Requirements for the upright that stands hidden in the middle of a desk's case, between two drawers. Datum: desk centre line, mid-depth and mid-height; y to the rear, z up.

- Top and bottom panels lie at z = ±61. The drawer fronts' inner faces are at y = -230, and the back panel's inner face at y = 229.
- Drawer slides mount on both faces, 18 apart, starting at y = -228 and centred on z = 0. Each has holes 36, 68, 164, 196, 292 and 324 from its front end and needs three 3 x 16 screws through a 1.5 web.
- On the centre plane, bolts for 15 mm cam locks come down at y = ±192, heads 34 below the top. Dowels of 8 mm stand 19 out of top and bottom at y = 0 and ±160. Screws of 4 x 45 come up through the 18 mm bottom at y = ±128.
- Two more such screws come through the 18 mm back at z = ±16.
- It passes up to 300 N from the top to the back.
- 3,000 a year.

Two slides back to back are the difficulty here. A 16 mm screw reaches 14.5 into an 18 mm panel, so screws from opposite faces would collide if they shared holes. I use the slide's first set of holes on one face and the second on the other, 32 mm apart. All six pilots go right through, so they are drilled from one side together with the cam pockets.

The panel is 18 mm MDF, routed and lacquered. Nobody sees it, so its edges stay square. It is 456.8 long: 2 mm clear of the drawer fronts, and 0.2 short of the back to leave room for lacquer.

The cam pockets are 13.5 deep and open on one face only. Dowel holes are 21 deep in both long edges. The rear end has two 2.8 mm pilots, 28 deep, for the screws that hang the panel on the back.

CAD program (CadQuery, mm):

```python
"""Divider. The screws of its two runners are staggered, so their tips don't meet.

The panel lies flat: x is the brief's y (to the rear) and y is its z (up), both from the same datum.
z = 0 is the right-hand face, with the cam pockets, 9 mm from the desk's centre line.
"""

import cadquery as cq

DEPTH = 500
BOARD = 18
OPENING = 122
BACK_Y = 238
LACQUER_ROOM = 0.2
GAP, SETBACK = 2, 2
FACE_Y = SETBACK - DEPTH / 2
FIRST_HOLES, SECOND_HOLES = (36, 164, 292), (68, 196, 324)
BOX_Y = FACE_Y + BOARD
RUNNER_Y = BOX_Y + GAP
DIVIDER_L = BACK_Y - BOARD / 2 - LACQUER_ROOM - RUNNER_Y  # it stands behind the fronts
CAM_D, CAM_DEPTH, CAM_BORE = 15, 13.5, 8
CAM_EDGE = 34
DOWEL_D = 8
DOWEL_HOLE = 21
CAM_YS, DOWEL_YS, SCREW_YS = (-192, 192), (-160, 0, 160), (-128, 128)  # along sides and divider
BACK_SCREW_LEVELS = (-16, 16)
PILOT = {3: 2, 3.5: 2.5, 4: 2.8}  # drills for wood screws
CASE_SCREW_D, CASE_SCREW_L = 4, 45
RUNNER_SCREW_D = 3
BOTH = (-1, 1)


def bore(plane, points, d, depth):
    return plane.pushPoints(points).circle(d / 2).extrude(depth)


def edge_joints(panel, cams, dowels, screws):
    """An upright panel is dowelled along both edges, cam-locked to the top and screwed to the bottom."""
    top = cq.Workplane("XZ", origin=(0, OPENING / 2, -BOARD / 2))
    bottom = cq.Workplane("XZ", origin=(0, -OPENING / 2, -BOARD / 2))
    panel = panel.cut(bore(cq.Workplane("XY"), [(x, OPENING / 2 - CAM_EDGE) for x in cams], CAM_D, -CAM_DEPTH))
    panel = panel.cut(bore(top, [(x, 0) for x in cams], CAM_BORE, CAM_EDGE))
    for s, edge in zip(BOTH, (bottom, top)):
        panel = panel.cut(bore(edge, [(x, 0) for x in dowels], DOWEL_D, s * DOWEL_HOLE))
    return panel.cut(bore(bottom, [(x, 0) for x in screws], PILOT[CASE_SCREW_D], -(CASE_SCREW_L - BOARD + 1)))


divider = (
    cq.Workplane("XY", origin=(RUNNER_Y, 0, -BOARD))
    .box(DIVIDER_L, OPENING, BOARD, centered=(False, True, False))
)
runner_holes = [(RUNNER_Y + x, 0) for x in FIRST_HOLES + SECOND_HOLES]
divider = divider.cut(bore(cq.Workplane("XY"), runner_holes, PILOT[RUNNER_SCREW_D], -BOARD))
divider = edge_joints(divider, CAM_YS, DOWEL_YS, SCREW_YS)
rear = cq.Workplane("YZ", origin=(RUNNER_Y + DIVIDER_L, 0, -BOARD / 2))
divider = divider.cut(
    bore(rear, [(y, 0) for y in BACK_SCREW_LEVELS], PILOT[CASE_SCREW_D], -(CASE_SCREW_L - BOARD + 1))
)

result = divider
```
